A pipetting workstation has its lift and mains supply in a column behind the work area. This part closes the column's front. Datum: centre of its front face at the base's top, y to the rear, z up.
- Side frames: inner faces at x = ±98, from y = 4, up to z = 445. M4 screws come through them at y = 14, z = 75, 240 and 405.
- Two lift arms, 12 mm thick, pass through at x = ±63 and sweep z = 173 to 405. A finger above or below them needs 25 mm.
- The carriage passes 3 mm in front. Its bridge, on top of the arms, rises to z = 417. Its floor, under the arms, passes 8 mm in front and comes down to z = 161.
- Cables pass at x = -80, z = 16 and 475, in grommets for 22 mm holes.
- A cable bracket is screwed on at x = -46 and -56, z = 480.
- A brace is screwed on at x = ±70, z = 582. It brings in 50 N from people leaning on the machine.
- Top cover: underside at z = 641.5, M4 screws at x = ±70, y = 13.
- The column holds 230 V parts, so this part is earthed through its frame screws.
- 200 a year.

The sheet is folded into a channel 195.5 mm wide, which slips between the frames with 0.25 mm a side. Its 24 mm flanges take the frame screws from outside, so no screw head stands in the 3 mm before the passing carriage.

Above the last frame screw the channel stands free and carries the brace. Counting the two flanges alone, 50 N gives 50 x (582 - 405) / (2 x 1.52 x 24² / 6) = 30 MPa.

The arm slots are 19 mm wide, 3.5 mm clear of each arm. They run from z = 136 to 445, which leaves 37 mm below the arms at their lowest and 40 mm above at their highest. Above the bridge 28 mm stay free, and below the carriage's floor 25 mm. The floor sets the lower end: slots from z = 148 would leave 25 mm below the arms, but only 13 mm below the floor, 12 mm too few for a finger.

A 22 mm ledge, folded back at the top, carries the cover. Clinch nuts in flanges, ledge and face give M4 threads that 1.52 mm of sheet can't hold by itself; the brace brings its own nuts, so its screws get plain holes here.

It is laser-cut and folded from 1.52 mm DC01 steel, then powder coated. The seats and threads of the frame screws' nuts are masked, as bare metal there earths the sheet.

The part in OpenSCAD (millimetres):

```openscad
// Column front.

$fn = 96;

FOOT_H = 17;
BASE_T = 18;
DECK = FOOT_H + BASE_T;
SHEET = 1.52;
BEND_R = 1.6;
FLANGE = 22;
GAP = 0.5;
TOP = 678;
TOP_IN = TOP - SHEET;
FRONT_X = 98;
FRONT_PLAY = 0.25;
LEDGE_X = 85;
SLOT_W = 19;
SLOT_Z = [171, 480];  // at least 25 mm stay free above and below the carriage, for a finger (ISO 13854)
CLEARANCE = 4.5;  // M4
CLINCH_HOLE = 5.4;
BRACE_SCREW_Z = 617;
ARM_X = 63;
POST_X = 34;
POST_Z = 515;
GROMMET_X = -80;
GROMMET_Z = [DECK + 16, 510];
GROMMET_D = 22;

FRONT_SCREW_Y = 14;
FRONT_SCREW_Z = [110, 275, 440];
TOP_SCREW_Y = 13;
SCREW_X = 70;  // top and brace screws

height = TOP_IN - DECK;
side = FRONT_X - FRONT_PLAY;
eps = 0.01;

// Rectangle from the origin, with a round corner there.
module round_corner(a, b, r) {
    hull() {
        translate([r, r]) circle(r);
        translate([r, 0]) square([a - r, b]);
        translate([0, r]) square([a, b - r]);
    }
}

// Section of a bent sheet: its outer skin runs along both axes.
module angle(a, b, t = SHEET, r = BEND_R) {
    difference() {
        round_corner(a, b, r + t);
        translate([t, t]) round_corner(a, b, r);
    }
}

module channel() {
    translate([0, 0, GAP])
        linear_extrude(height - 12 - GAP)
            for (i = [0, 1])
                mirror([i, 0])
                    translate([-side, 0]) angle(side + eps, FLANGE + 2);
}

module ledge() {
    rotate([90, 0, 90])
        linear_extrude(2 * LEDGE_X, center = true)
            translate([0, height])
                mirror([0, 1]) angle(FLANGE, FLANGE);
}

// Openings in the front face, drawn in x and z.
module face_openings() {
    for (x = [-ARM_X, ARM_X])
        translate([x, (SLOT_Z[0] + SLOT_Z[1]) / 2 - DECK])
            offset(r = 1)
                square([SLOT_W - 2, SLOT_Z[1] - SLOT_Z[0] - 2], center = true);
    for (z = GROMMET_Z)
        translate([GROMMET_X, z - DECK]) circle(d = GROMMET_D);
    // Post screws
    for (u = [12, 22])
        translate([-POST_X - u, POST_Z - DECK]) circle(d = CLINCH_HOLE);
    // Brace screws
    for (x = [-SCREW_X, SCREW_X])
        translate([x, BRACE_SCREW_Z - DECK]) circle(d = CLEARANCE);
}

difference() {
    union() {
        channel();
        ledge();
    }

    translate([0, SHEET + eps, 0])
        rotate([90, 0, 0])
            linear_extrude(SHEET + 2 * eps) face_openings();

    // Front screws, through both flanges
    for (z = FRONT_SCREW_Z)
        translate([0, FRONT_SCREW_Y, z - DECK])
            rotate([0, 90, 0])
                cylinder(d = CLINCH_HOLE, h = 2 * (side + eps), center = true);

    // Top screws
    for (x = [-SCREW_X, SCREW_X])
        translate([x, TOP_SCREW_Y, height - SHEET - eps])
            cylinder(d = CLINCH_HOLE, h = SHEET + 2 * eps);
}
```
